Two 10 mm oil pipes run along the side of a boom, 46 mm apart, held at each end by a plastic twin clamp. This part sits between a clamp and the boom's flat, painted steel cheek. The clamp's base is 50 x 84 mm, with one M8 screw through its middle into the cheek, and it holds the pipes' axes 12 mm above its base. At the boom's rear end the cheek's upper edge lies only 29 mm above the screw, so 13 mm of the clamp's 84 mm height stand out over it.

The pipe ends carry union nuts, 19 mm across flats, that lie beside the same cheeks and must be tightened with an open spanner. The part carries only the clamp's squeeze and the tug of the hoses, in rain and dust. Each machine has two, so the yearly number is 400.

The nuts set the thickness. A 19 mm nut is 22 mm over its corners, so with the clamp straight on the cheek only 1 mm would be left behind it, and no spanner would fit. A 6 mm spacer makes that 7 mm.

The outline repeats the clamp's base, 50 x 84 mm, so the plastic is supported all over and doesn't bend when the screw is tightened. At the rear clamp the spacer's top 13 mm have no cheek behind them, and there the 6 mm steel carries the plastic by its own stiffness. Flat S235, laser-cut, does this without any machining. One 9 mm hole clears the M8 screw, and the corners are rounded to 4 mm. The piece stays loose and is clamped against painted steel, so it is zinc-plated.

The part in FreeCAD (millimetres):

```python
"""Clamp spacer."""

import FreeCAD as App
import Part
from FreeCAD import Vector

CLEAR = {3: 3.2, 4: 4.5, 5: 5.5, 6: 6.6, 8: 9, 10: 11, 12: 13.5}
CLAMP_SIZE, CLAMP_SPACER = (50, 84), 6  # the spacer gives a spanner room behind the unions' nuts


def block(size, place=(0, 0, 0), r=0):
    """A block that stands on a place, with upright corners of radius r."""
    corner = Vector(*place) - Vector(size[0] / 2, size[1] / 2, 0)
    box = Part.makeBox(*size, corner)
    if r:
        box = box.makeFillet(r, [e for e in box.Edges if e.BoundBox.ZLength > size[2] / 2])
    return box


spacer = block((*CLAMP_SIZE, CLAMP_SPACER), r=4)
spacer = spacer.cut(Part.makeCylinder(CLEAR[8] / 2, CLAMP_SPACER))

result = spacer
Part.show(result)
```
